In a four-pole, 50 Hz induction motor of 370 W, this core carries the magnetic field inside a stator of 65 mm bore, 56 mm length and 24 slots, and gives 2.56 Nm at 1,380 rpm with as little slot ripple as possible. It sits on a 22.04 mm shaft seat against a 24 mm collar, level with the stator's ends. A cage is then cast into it, with 18 conductors of about 41 mm² each, and no melt may reach the air gap; we build 10,000 motors a year.

The field in the core keeps changing, and solid steel would heat up with eddy currents. So the core is a stack of 112 sheets, each 0.5 mm thick, stamped and interlocked. At 10,000 cores that is 1.12 million sheets a year, which pays for the stamping tool.

The outside is ground to 64.4 mm, which leaves an air gap of 0.3 mm all round.

The 18 slots are closed. A bridge of 0.55 mm over each one holds the melt in, and is thin enough to saturate, so little flux leaks across it. Each slot narrows inward from 4.9 to 2.6 mm. The teeth between them therefore stay about 5 mm wide over their whole height, and no part of a tooth chokes the flux. Below the slots, 9.2 mm of iron remains to the bore, which at 22 mm is a press fit on the shaft.

Over its length the stack twists by 15 degrees, one stator slot pitch, so each conductor always spans a full pitch and the ripple averages out.

The model, in FreeCAD:

```python
"""Rotor core."""

import FreeCAD as App
import Part
from FreeCAD import Vector

CORE_L = 56
CORE_BORE = 65
AIR_GAP = 0.3
SLOTS = 24
ROTOR_BORE = 22
BARS, BAR_TOP, BAR_FOOT = 18, (29.2, 2.45), (21.5, 1.3)  # place and radius of a bar's round ends: the teeth between carry 1.8 T
SKEW = 360 / SLOTS


def tube(inner, outer, length):
    return Part.makeCylinder(outer / 2, length).cut(Part.makeCylinder(inner / 2, length))


def bars():
    (top_x, top_r), (foot_x, foot_r) = BAR_TOP, BAR_FOOT
    # the flanks aim at the widest points of both round ends and meet the top one a little before
    dx, dy = top_x - foot_x, top_r - foot_r
    t = 2 * top_r * dy / (dx**2 + dy**2)
    x, y = top_x - t * dx, top_r - t * dy
    bar = Part.Wire([
        Part.Arc(Vector(x, -y, 0), Vector(top_x + top_r, 0, 0), Vector(x, y, 0)).toShape(),
        Part.LineSegment(Vector(x, y, 0), Vector(foot_x, foot_r, 0)).toShape(),
        Part.Arc(Vector(foot_x, foot_r, 0), Vector(foot_x - foot_r, 0, 0), Vector(foot_x, -foot_r, 0)).toShape(),
        Part.LineSegment(Vector(foot_x, -foot_r, 0), Vector(x, -y, 0)).toShape(),
    ])

    # straight sweep along the axis, turned by a helix
    spine = Part.Wire([Part.makeLine(Vector(0, 0, 0), Vector(0, 0, CORE_L))])
    helix = Part.Wire(Part.makeHelix(360 / SKEW * CORE_L, CORE_L, 1).Edges)
    sweep = Part.BRepOffsetAPI.MakePipeShell(spine)
    sweep.setAuxiliarySpine(helix, True, 0)
    sweep.add(bar, False, False)
    sweep.build()
    sweep.makeSolid()
    skewed = sweep.shape()
    return [skewed.rotated(Vector(0, 0, 0), Vector(0, 0, 1), i * 360 / BARS) for i in range(BARS)]


stock = 0

core = tube(ROTOR_BORE - 2 * stock, CORE_BORE - 2 * (AIR_GAP - stock), CORE_L)
core = core.cut(bars())

result = core
Part.show(result)
```
